A hand-swung crane arm has a sprung friction pad at each of its two pivots. This part holds the pad's parts; at the elbow it also ends the swing. Distances are from its mounting face.
- Tracks: steel cylinders, 219 mm across at the shoulder, 132 mm at the elbow. The elbow's track spans 2 to 25 mm.
- Stack, in line toward the track: pad 14.8 × 12 mm, spring 14.2 × 22 mm pressing with 530 N, seat 3 mm thick, M8 adjusting screw. The seat must back off 6 mm.
- Mounts on flat steel plate, 12 mm thick at the shoulder, 8 mm thick and 42 mm wide at the elbow. Holes there follow this part.
- At the elbow, 30 mm rubber buffers strike either side with 4.2 kN, centred 25 mm from the mounting face and 102 mm from the pivot's axis. Struck faces are 46 mm apart.
- Room at the elbow: 45 mm.
- Indoors; 240 a year.

The block must guide a plunger and take a sideways blow. I mill it from 6061-T6, 50 × 46 × 38 mm, and anodise it. The 46 mm width gives the struck faces.

A 15 mm bore lies 14 mm from the mounting face, which puts the whole pad on the elbow's track. With the block 3 mm off the track, pad, spring and seat end 34 mm inside. The bore is 40 mm deep, which gives the 6 mm of back-off. The last 10 mm is threaded M8 for the adjuster.

Two M8 screws pass either side of the bore, with their heads sunk 9 mm. The screws leave 2 mm of wall to the bore, and their heads 2 mm to the struck faces: the thinnest places. Two 6 mm dowels take the blow: 4,200 / (2 × 28.3) = 74 MPa in shear. They stand 40 mm from the inner face, close to the buffer's line at 33 mm.

CAD program (build123d, mm):

```python
"""Brake block. Holds the drag brake's plunger; at the elbow it is also the dog that meets the buffers."""

from math import cos, radians, sin
from build123d import *

CLEAR = {3: 3.4, 4: 4.5, 5: 5.5, 6: 6.6, 8: 9, 10: 11, 16: 18}  # ISO 273 holes
COUNTERBORE = {4: 8, 6: 11, 8: 14, 10: 17.5}
DOWEL_PRESS = 0.03
BRAKE_L = 50
BRAKE_W = 46
BRAKE_H = 38
BRAKE_AXIS, BRAKE_BORE, BRAKE_DEPTH, BRAKE_BOLT_X, BRAKE_BOLT_Y = 14, 15, 40, 25, 14
BRAKE_DOWEL_X = 40
BRAKE_DOWEL_D = 6
UP = (Align.CENTER, Align.CENTER, Align.MIN)
CUT = Mode.SUBTRACT


def facing(origin, z_dir, x_dir=None):
    return Location(Plane(origin=origin, z_dir=z_dir, x_dir=x_dir))


def polar(radius, angle):
    return radius * cos(radians(angle)), radius * sin(radians(angle))


def circle_of(diameter, count, start=0):
    return [polar(diameter / 2, start + 360 * k / count) for k in range(count)]


def pair(distance, centre=(0, 0), angle=0):
    return [(centre[0] + x, centre[1] + y) for x, y in circle_of(distance, 2, angle)]


BRAKE_HOLES = pair(2 * BRAKE_BOLT_Y, (BRAKE_BOLT_X, 0), 90)
BRAKE_DOWELS = pair(2 * BRAKE_BOLT_Y, (BRAKE_DOWEL_X, 0), 90)
BRAKE_BOLT_SEAT = BRAKE_H - 9
BRAKE_LINE = facing((0, 0, BRAKE_AXIS), (1, 0, 0))  # z runs outward along the plunger's bore

with BuildPart() as block:
    with BuildSketch():
        RectangleRounded(BRAKE_L, BRAKE_W, 3, align=(Align.MIN, Align.CENTER))
    extrude(amount=BRAKE_H)
    with Locations(BRAKE_LINE):
        Cylinder(BRAKE_BORE / 2, BRAKE_DEPTH, align=UP, mode=CUT)
        Cylinder(8 / 2, BRAKE_L, align=UP, mode=CUT)
    with Locations(*[(x, y, BRAKE_H) for x, y in BRAKE_HOLES]):
        CounterBoreHole(CLEAR[8] / 2, COUNTERBORE[8] / 2, BRAKE_H - BRAKE_BOLT_SEAT)
    with Locations(*BRAKE_DOWELS):
        Hole((BRAKE_DOWEL_D - DOWEL_PRESS) / 2)

result = block.part
```
